Under the mast of a picking robot, two round steel posts stand one behind the other on each side. They are 20 mm in diameter, 48 mm apart between axes and 176 mm high, from the base plate to the deck. When someone leans on the mast, the pair takes a moment of 109 N m in its own plane, and a push of 100 N in the same plane at its top. This part ties the two posts together so that they act as one leg. The base plate, 5 mm thick, has a slot of 20.6 x 5.6 mm midway between them, in line with the pair. A robot has two such pairs; make 100 a year for dry indoor use.

Two separate posts bend each about its own axis, with 2 x 7,850 mm⁴ between them. Tied together at 48 mm they work as one section of about 378,000 mm⁴, more than twenty times as much. All that the tie has to carry is the shear between them, and a flat plate does that best.

It is laser-cut from 5 mm S235, the posts' own steel, and welded to both. Its width is the clear gap, 48 − 20 = 28 mm. It is 150 mm high, which ties most of the posts' length and leaves the top 26 mm free under the deck.

A tab 20 mm wide reaches 5 mm down into the base plate's slot, flush with the underside. It keeps the web in the middle, to 0.3 mm, while it is tacked. It does not hold it upright: with 0.6 mm of play over a depth of 5 mm the web can lean by about 7°, which is 18 mm at its top. So it is set upright with a square before the first tack; no fixture is needed.

CAD program (CadQuery, mm):

```python
"""Post web. Welded between two of the mast's posts, so that they stand as one leg."""

import cadquery as cq

CHASSIS_T = 5
TAB_W = 20
POST_D = 20
POST_WEB_H = 150
MAST_POSTS = [(52, -214), (52, -166)]

web_w = MAST_POSTS[1][1] - MAST_POSTS[0][1] - POST_D

web = (
    cq.Workplane("YZ")
    .center(0, POST_WEB_H / 2)
    .rect(web_w, POST_WEB_H)
    .extrude(CHASSIS_T / 2, both=True)
    .union(cq.Workplane("YZ").rect(TAB_W, 2 * CHASSIS_T).extrude(CHASSIS_T / 2, both=True))
)

result = web
```
